At the end of a robot's wrist the tool flange turns in a crossed roller bearing. This housing holds that bearing on the wrist head. Heights run from the head's front face toward the tool.

- Wrist head: 116 mm across, of aluminium; a machined spigot 86 mm across rises 2.2 mm from a shoulder to the front face. The shoulder has eight M4 threads on a 95 mm circle.
- Bearing 70 × 86 × 8, standing on the front face; its outer ring is to be clamped.
- Lip seal 75 × 83 × 4 on the flange's 75 mm neck, from 20 to 24 mm.
- The flange's plate, 88 mm across, turns from 27 mm on.
- Tilting moment up to 45 N m.
- Spatter, dust and water.
- Quantity: 300 a year.

Bearing and spigot have the same diameter, so one ground 86 mm bore fits both. Its first 2 mm centre the housing on the head, and the next 8 hold the bearing's outer ring. No second fit can then be out of line with the first.

The bore ends at an 80 mm shoulder, which presses the outer ring onto the head. The housing stops 0.2 mm short of the head's shoulder, so the screws squeeze the bearing. Flange sealant on that shoulder fills the gap and keeps water out. Further out an 83 mm counterbore takes the seal. The part ends at 25 mm, 2 mm below the turning plate.

It is turned from C45, 104 mm across at the foot and 100 above. The M4 heads sit 10 mm deep, in counterbores that break out through the 100 mm part. This keeps the housing slim and leaves 2 mm of wall beside the seal. At 45 N m the most loaded screw gets 4 × 45 / (8 × 0.095) = 237 N more.

CAD program (FreeCAD, mm):

```python
"""J6 housing. z counts from the wrist's centre; the head's front face is at z = 50."""

import FreeCAD as App
import Part
from FreeCAD import Vector

NIP = 0.2  # left open under a retainer, so that its screws squeeze the bearing ring
CLEARANCE = 4.5
COUNTERBORE = 8

HEAD_FACE = 50
J6_BEARING_END = HEAD_FACE + 8
J6_HOUSING_END = 75

start = HEAD_FACE - 2
chamfer = 0.5
axis = Vector(0, 0, 1)

# (radius, z) points
section = [
    # outside
    (52 - chamfer, start),
    (52, start + chamfer),
    (52, 64 - chamfer),
    (52 - chamfer, 64),
    (50, 64),
    (50, J6_HOUSING_END - chamfer),
    (50 - chamfer, J6_HOUSING_END),
    # inside
    (41.5 + chamfer, J6_HOUSING_END),
    (41.5, J6_HOUSING_END - chamfer),
    (41.5, 70),
    (40 + chamfer, 70),
    (40, 70 - chamfer),
    (40, J6_BEARING_END + chamfer),
    (40 + chamfer, J6_BEARING_END),
    (43, J6_BEARING_END),
    (43, start + chamfer),
    (43 + chamfer, start),
]
points = [Vector(r, 0, z) for r, z in section]
profile = Part.Face(Part.makePolygon(points + points[:1]))
housing = profile.revolve(Vector(0, 0, 0), axis, 360)
housing = housing.rotated(Vector(0, 0, 0), axis, 22.5)  # the seam falls on a screw hole

# Eight M4 screws, with their heads sunk to z = 65
head = 65
joint = start - NIP
sunk = Part.makeCylinder(COUNTERBORE / 2, J6_HOUSING_END - head, Vector(95 / 2, 0, head))
clear = Part.makeCylinder(CLEARANCE / 2, J6_HOUSING_END - joint, Vector(95 / 2, 0, joint))
holes = []
for k in range(8):
    angle = 22.5 + 360 * k / 8
    holes += [tool.rotated(Vector(0, 0, 0), axis, angle) for tool in (sunk, clear)]

result = housing.cut(holes)
Part.show(result)
```
